Each shelf of a delivery robot hangs between two upright columns, one at the front and one at the rear. Their facing sides are 426 mm apart and 192 mm wide, and each has four M4 threads in a row, 14 mm above the shelf's underside, at 41 and 54 mm either side of the middle. The shelf goes in from the side, between finished columns. It carries 27 kg in tubs up to 460 mm across the robot and 380 mm along it, which staff slide on and off from left and right, not always centred. It may be at most 550 mm wide, gets wiped with a damp cloth, and must have no sharp edges. The robot has three, so 4,500 are made a year.

I fold the whole shelf from one 2.5 mm sheet of S355, with no brackets. It is 500 mm wide and 424 long, so it slides in with 1 mm free at each end. A separate 1 mm aluminium shim, slotted to drop over the loose screws, then fills each gap, so that tightening them neither bends the flanges nor draws the columns together.

With 27 kg spread over the span, the bending moment is 265 N x 0.424 m / 8 = 14 N m. The flat sheet alone takes that at 28 MPa and would sag about 2 mm; the side lips stiffen it.

The lips rise 10 mm at 45 degrees. They stop a tub from creeping off, yet let it slide over. At the ends, upright flanges 21 mm high take the eight M4 screws. A load 100 mm off centre twists each end with 13 N m, which the two pairs of screws, 95 mm apart, hold at about 70 N each.

The flat corners are rounded to R58, the cut edges are ground, and the tray is powder coated.

CAD program (OpenSCAD, mm):

```openscad
/* Tray. */

$fn = 96;
eps = 0.1;

CLEAR_M4 = 4.5;  // clearance hole
TRAY_W = 500;
TRAY_L = 424;
TRAY_T = 2.5;
TRAY_R = 58;
LIP_L = 290;
LIP_H = 10;
LIP_ANGLE = 45;
LIP_R = 6;
FLANGE_L = 340;
FLANGE_H = 21;
FLANGE_END_H = 13;
TRAY_SCREW_XS = [-54, -41, 41, 54];
TRAY_SCREW_Z = 14;
COLUMN_W = 192;

t = TRAY_T;
tip = TRAY_W / 2 - t / 2 * sin(LIP_ANGLE);
knee = tip - LIP_H / tan(LIP_ANGLE);
end = (TRAY_L - t) / 2;

// Section of a sheet t thick that is folded up at both ends, with an inside radius of t.
// The knees at x = +-knee and the length of the legs are those of the middle line.
module folded(knee, leg, angle, t) {
    setback = 1.5 * t * tan(angle / 2);
    steps = 24;
    function bend(r, a) = [knee - setback + r * sin(a), 2 * t - r * cos(a)];
    along = (leg - setback) * [cos(angle), sin(angle)];
    right = concat(
        [for (i = [0:steps]) bend(2 * t, angle * i / steps)],
        [bend(2 * t, angle) + along, bend(t, angle) + along],
        [for (i = [steps:-1:0]) bend(t, angle * i / steps)]
    );
    left = [for (i = [len(right) - 1:-1:0]) [-right[i][0], right[i][1]]];
    polygon(concat(right, left));
}

// the flanges fall away beside the columns
module flange_outline() {
    slope = (FLANGE_H - FLANGE_END_H) / (FLANGE_L / 2 - COLUMN_W / 2);
    offset(r = LIP_R) offset(delta = -LIP_R)
        polygon([
            [-FLANGE_L / 2, -FLANGE_H],
            [FLANGE_L / 2, -FLANGE_H],
            [FLANGE_L / 2, FLANGE_END_H],
            [0, FLANGE_END_H + slope * FLANGE_L / 2],
            [-FLANGE_L / 2, FLANGE_END_H]
        ]);
}

module flanges() {
    intersection() {
        rotate([90, 0, 90])
            linear_extrude(FLANGE_L + 2 * eps, center = true)
                folded(end, FLANGE_H - t / 2, 90, t);
        rotate([90, 0, 0])
            linear_extrude(TRAY_L + 2 * eps, center = true)
                flange_outline();
    }
}

// What a fillet takes off a corner at the origin
module corner_cut(r) {
    difference() {
        translate([-r, -r]) square(r + eps);
        translate([-r, -r]) circle(r);
    }
}

module lips() {
    difference() {
        rotate([90, 0, 0])
            linear_extrude(LIP_L, center = true)
                folded(knee, LIP_H / sin(LIP_ANGLE), LIP_ANGLE, t);
        for (mx = [0, 1], my = [0, 1])
            mirror([mx, 0, 0]) mirror([0, my, 0])
                translate([tip, LIP_L / 2, t / 2 + LIP_H])
                    rotate([0, -LIP_ANGLE, 0])
                        linear_extrude(2 * t, center = true)
                            corner_cut(LIP_R);
    }
}

module floor_plate() {
    linear_extrude(t)
        offset(r = TRAY_R, $fn = 240)
            square([2 * (knee - t - TRAY_R), TRAY_L - 5 * t - 2 * TRAY_R], center = true);
}

difference() {
    union() {
        flanges();
        lips();
        floor_plate();
    }
    for (x = TRAY_SCREW_XS)
        translate([x, 0, TRAY_SCREW_Z])
            rotate([90, 0, 0])
                cylinder(d = CLEAR_M4, h = TRAY_L + 2 * eps, center = true);
}
```
